Something must keep a toy quadcopter's blades off walls, one piece at each of its four motors. The owner fits and removes it by hand. Datum: motor axis and ground, x outward from the craft, mm.

- Motor pod: 8.4 across from z 8.4 to 11, tapered for the last 0.4 below, with a rounded nose 3.4 wide reaching 5.2 inboard. The legs below stay inside that circle; the pod flares above.
- Latch outboard of the pod: 8.4 wide, outer face at x 6.7, top at z 20.9. Below z 15.6 it slopes inward to the arm.
- Propeller: 37.6 across, blades from z 29.6 to 31.5. Neighbouring motor axes are 41 away.
- The whole craft must fit in 105 x 105 x 40.
- Bump: 27 g at 1 m/s, or 13.5 mJ, without breaking and if possible without touching the blades.
- 800,000 a year.

A guard that meets walls should bend rather than crack, so it is moulded in PP. A full ring would run into its neighbours, so the band spans 108°. That is 54° each way, past the 45° point where a flat wall touches. The guard's inner face stays 4.8 mm from the blade tips.

Two slender struts, 2.2 mm wide at the top and 1.7 mm at the bottom, carry the band from a fork. Together with the rib below them they deepen to 2.6 mm at the fork, where the struts are bent most, and gussets brace the stem.

The piece goes on from below. A ring 3 mm high squeezes the pod by 0.08 mm, and a hook snaps about 0.6 mm over the latch with 0.2 mm of play. A window under the hook lets the mould's steel rise through, so no slide is needed.

The weak spot is stiffness. At an estimated 0.2 N/mm, 13.5 mJ bends it 11.6 mm, so in a full bump the guard can reach the blades. It should spring back.

The part in build123d (millimetres):

```python
"""Guard."""

import math
from build123d import *

ARM = 29  # centre to motor axis
SHUT_OFF = 3  # lean of a mould's steel where it shuts on steel
LOWER_WALL = 0.7
POD_D = 8.4
POD_BOTTOM = 8
DUCT_W, DUCT_REACH = 2, 4.5  # way of the motor leads
LATCH_TOP = 20.9
LATCH_KNEE = 15.6
CLIP_H, CLIP_WALL = 3, 0.8
CLIP_TOP = POD_BOTTOM + CLIP_H
TAB_W, TAB_FOOT, TAB_IN, TAB_OUT, TAB_TOP = 9.1, 5.9, 7.15, 8.4, 20.2
HOOK_W, HOOK_IN, HOOK_TOP = 4.4, 6.1, 22.3
CLIP_GRIP, HOOK_PLAY = 0.08, 0.2
HOOK_UNDER = LATCH_TOP + HOOK_PLAY
STEM_Z, STEM_NECK, STEM_NECK_W, STEM_ROOT_W = 13.9, 12.8, 3.2, 7.6
BOWL_FLAT, BOWL_ARCS = 12, ((8, 48), (22, 38))  # radius of the flat; radius and turn of each arc
GUARD_WALL, GUARD_TOP, GUARD_SPAN, BAND_H, LIP_W = 0.8, 35.5, 108, 2, 1.6
STRUT_FORK, STRUT_ANGLE, STRUT_W, FORK_R = 13.6, 62.5, 2.2, 9
RIB_W, RIB_DEEP = 1.3, 1.5
FORK_THICKER, RIB_DEEPER = 0.3, 1.1  # under the fork, running out up the struts
FLARE_ANGLE, FLARE_W, FLARE_H = 32.5, 10, 5.8
GUSSET_W, GUSSET_TOP, GUSSET_BOTTOM = 0.8, 16.6, 9.5
LOW = (Align.CENTER, Align.CENTER, Align.MIN)


def tan(degrees):
    return math.tan(math.radians(degrees))


def nearest(sketch, *point):
    return sketch.vertices().sort_by_distance(point)[0]


def pod_plan(grow=0):
    """A motor pod with the duct on its inboard side."""
    with BuildSketch() as plan:
        Circle(POD_D / 2 + grow)
        RectangleRounded(DUCT_REACH + LOWER_WALL + grow, DUCT_W + 2 * (LOWER_WALL + grow), 1.2 + grow, align=(Align.MAX, Align.CENTER))
    return plan.sketch


def meridian(depth, top=GUARD_TOP, drop=0):
    """The line of the bowl that a guard is cut from, so deep under its inner face and lowered by drop."""
    with BuildLine() as line:
        edge = Line((TAB_OUT - 0.5, STEM_Z - depth - drop), (BOWL_FLAT, STEM_Z - depth - drop))
        for radius, turn in BOWL_ARCS:
            edge = JernArc(edge @ 1, edge % 1, radius + depth, turn)
        Line(edge @ 1, edge @ 1 + (edge % 1) * ((top - (edge @ 1).Y) / (edge % 1).Y))
    return line.wire()


def bowl(near, far, drop, top=GUARD_TOP, lip=False):
    inner, outer = meridian(near, top), meridian(far, top, drop)
    with BuildPart() as shell:
        with BuildSketch(Plane.XZ.rotated((0, 0, -GUARD_SPAN / 2))) as section:
            with BuildLine():
                add([*inner.edges(), *outer.edges()])
                for end in (0, -1):
                    Line(*[tuple(line.vertices().sort_by(Axis.X)[end]) for line in (inner, outer)])
            make_face()
            if lip:
                edge = inner.bounding_box().max.X + LIP_W
                with Locations((edge, top)):
                    Rectangle(LIP_W - GUARD_WALL / 2, GUARD_WALL, align=(Align.MAX, Align.MAX))
                fillet(nearest(section, edge, top), GUARD_WALL / 2)
        revolve(axis=Axis.Z, revolution_arc=GUARD_SPAN)
    return shell.part


def fork_plan(width, stem=False):
    """Both struts from above: a V with a round bottom, and the stem to the tab."""
    reach, shift = 20, width / 2 / math.sin(math.radians(STRUT_ANGLE))
    far = STRUT_FORK + reach / tan(STRUT_ANGLE)
    back = [(STRUT_FORK - shift, 0)]
    if stem:
        neck = [(STRUT_FORK - shift + STEM_NECK_W / 2 / tan(STRUT_ANGLE), STEM_NECK_W / 2), (TAB_OUT - 1.5, STEM_ROOT_W / 2 + 0.9)]
        back = [*neck, *[(x, -y) for x, y in neck[::-1]]]
    with BuildSketch(Plane.XY.offset(GUARD_TOP)) as plan:
        Polygon((STRUT_FORK + shift, 0), (far + shift, reach), (far - shift, reach), *back, (far - shift, -reach), (far + shift, -reach), align=None)
        fillet(nearest(plan, STRUT_FORK + shift, 0), FORK_R - width / 2)
        for corner in {back[0], back[-1]}:
            fillet(nearest(plan, *corner), 2 if stem else FORK_R + width / 2)
    return plan.sketch


def hook_window():
    """The opening under the hook, through which its steel rises"""
    near, far, width, height = POD_D / 2 + CLIP_WALL, TAB_IN + 0.4, HOOK_W + 0.3, HOOK_UNDER - POD_BOTTOM
    lean = height * tan(SHUT_OFF)
    with BuildPart() as window:
        for z, inner, outer, across in ((POD_BOTTOM, near, far, width + 2 * lean), (HOOK_UNDER, near + lean, far - height * tan(0.7), width)):
            with BuildSketch(Plane.XY.offset(z)):
                with Locations((inner, 0)):
                    Rectangle(outer - inner, across, align=(Align.MIN, Align.CENTER))
        loft(ruled=True)
    return window.part


band_bottom, keel = GUARD_TOP - BAND_H, STEM_Z - RIB_DEEP - RIB_DEEPER
with BuildPart() as flare:  # blends a strut into the band
    with BuildSketch(Plane.YZ.offset(20)):
        with BuildLine():
            side = RadiusArc((0.5, band_bottom - FLARE_H), (FLARE_W / 2, band_bottom), FLARE_H + 0.3)
            Polyline(side @ 1, (FLARE_W / 2, band_bottom + 1), (0, band_bottom + 1))
            Line(side @ 0, (0, band_bottom - FLARE_H))
            mirror(about=Plane.YZ)
        make_face()
    extrude(amount=8)
with BuildPart() as band:
    with Locations((0, 0, band_bottom)):
        Cylinder(ARM, BAND_H, align=LOW)
    with Locations(Rot(0, 0, GUARD_SPAN / 2), Rot(0, 0, -GUARD_SPAN / 2)):  # bevelled lower corners
        with Locations((ARM, 0, band_bottom - 0.3)):
            Box(ARM / 2, 1.5, 1.5, rotation=(45, 0, 0), mode=Mode.SUBTRACT)
with BuildPart() as basket:
    extrude(fork_plan(STRUT_W, stem=True), amount=GUARD_TOP - CLIP_TOP, dir=(0, 0, -1), taper=0.7)
    add(band.part)
    with Locations(Rot(0, 0, FLARE_ANGLE), Rot(0, 0, -FLARE_ANGLE)):
        add(flare.part)
    add(bowl(0, GUARD_WALL, FORK_THICKER, lip=True), mode=Mode.INTERSECT)
with BuildPart() as rib:
    extrude(fork_plan(RIB_W + 0.45), amount=GUARD_TOP - GUSSET_BOTTOM, dir=(0, 0, -1), taper=0.6)
    add(bowl(GUARD_WALL / 2, RIB_DEEP, RIB_DEEPER, GUARD_TOP - GUARD_WALL / 2), mode=Mode.INTERSECT)
with BuildPart() as tab:  # the hook's top is bevelled, to ride over the latch
    with BuildSketch(Plane.XZ):
        Polygon((TAB_IN, POD_BOTTOM), (TAB_OUT - 0.05, POD_BOTTOM), (TAB_OUT + 0.05, STEM_Z), (TAB_OUT - 0.05, HOOK_TOP), (TAB_IN - 0.1, HOOK_TOP),
                (HOOK_IN, HOOK_UNDER + 0.3), (HOOK_IN, HOOK_UNDER), (TAB_IN + 0.15, HOOK_UNDER), (TAB_IN, CLIP_TOP), align=None)
    extrude(amount=TAB_W, both=True)
    for side in (1, -1):  # a knee on each rail of the clip
        with BuildSketch(Plane.XZ.offset(side * (TAB_W / 2 - CLIP_WALL))):
            Polygon((TAB_FOOT, CLIP_TOP), (TAB_IN + 0.3, CLIP_TOP), (TAB_IN + 0.3, LATCH_KNEE), align=None)
        extrude(amount=side * CLIP_WALL)
    with BuildSketch(Plane.YZ):
        with BuildLine():
            Polyline((0, POD_BOTTOM), (TAB_W / 2, POD_BOTTOM), (TAB_W / 2, CLIP_TOP), (TAB_W / 2 - 0.12, TAB_TOP - 0.4), (TAB_W / 2 - 0.5, TAB_TOP),
                     (HOOK_W / 2, TAB_TOP), (HOOK_W / 2 - 0.05, HOOK_TOP), (0, HOOK_TOP))
            mirror(about=Plane.YZ)
        make_face()
    extrude(amount=2 * TAB_OUT, mode=Mode.INTERSECT)
with BuildPart() as guard:
    with BuildSketch(Plane.XY.offset(POD_BOTTOM)) as clip:
        Rectangle(TAB_IN + 0.3, TAB_W, align=(Align.MIN, Align.CENTER))
        Rectangle(TAB_IN, TAB_W - 2 * CLIP_WALL, align=(Align.MIN, Align.CENTER), mode=Mode.SUBTRACT)
        add(pod_plan(CLIP_WALL))
        fillet([nearest(clip, POD_D / 2 - 0.5, side * (TAB_W / 2 - CLIP_WALL)) for side in (1, -1)], 0.5)
        fillet([nearest(clip, x, side * y) for x, y in ((-POD_D / 2, 2.7), (2.5, TAB_W / 2)) for side in (1, -1)], 1.5)
        add(pod_plan(-CLIP_GRIP / 2), mode=Mode.SUBTRACT)
    extrude(amount=CLIP_H)
    add(tab.part)
    add(hook_window(), mode=Mode.SUBTRACT)
    add(basket.part)
    add(rib.part)
    with BuildSketch(Plane.XZ):  # gussets over and under the stem
        Polygon((TAB_OUT - 0.2, GUSSET_BOTTOM), (STEM_NECK - 0.4, keel), (STRUT_FORK + 1.1, keel + 0.45), (STRUT_FORK + 1.1, STEM_Z),
                (STEM_NECK, STEM_Z - 0.1), (TAB_OUT - 0.2, GUSSET_TOP), align=None)
    extrude(amount=GUSSET_W / 2, both=True)

result = guard.part
```
